Each of the boat's three arm motors is sealed in a tube by liquid resin, poured in from the open tail. Something must stop the resin from running down onto the motor while it sets.

The tube's bore is 20.2 mm. From its closed end, the motor's terminals reach to 55 mm and the resin is to begin at 65 mm. A round lead, 3.5 mm across, runs down the middle. The resin is 12 mm deep and weighs about 4 g. The part is pushed in from the tail over the lead and stays there for good; once the resin is hard it carries nothing. It must not scrape the lead. Three a year.

The dam only has to hold 4 g of resin until it sets, so a soft disc will do. Closed-cell foam does not soak up resin, and it gives way round the lead without marking it. It is cut by laser from sheet, which suits three pieces.

The disc is 21 mm across, with a 3 mm hole for the lead, so that the foam is pressed by 0.4 mm at the wall and 0.25 mm at the lead, all round. A disc of the bore's own 20.2 mm, with a 3.5 mm hole, has no squeeze at either edge: cut only 0.2 mm small, it lets resin past onto the motor, and nothing grips the bore to hold it in place.

It is 3 mm thick and lies between 62 and 65 mm from the closed end. That leaves 7 mm to the terminals for the wires to spread from the lead. A hard disc would have to be fitted to each bore; foam cut that much oversize takes up small errors by itself.

The part in CadQuery (millimetres):

```python
"""Potting dam. z = 0 is the face under the resin, 65 mm from the tube's closed end; z points to that end."""

import cadquery as cq

LEAD_D = 3.5
DRIVE_BORE = 20.2
DAM_T = 3
WALL_SQUEEZE, LEAD_SQUEEZE = 0.4, 0.25  # all round; the foam is drawn as cut, before it is pressed

d = DRIVE_BORE + 2 * WALL_SQUEEZE
inside = LEAD_D - 2 * LEAD_SQUEEZE

result = cq.Workplane("XY").circle(d / 2).circle(inside / 2).extrude(DAM_T)
```
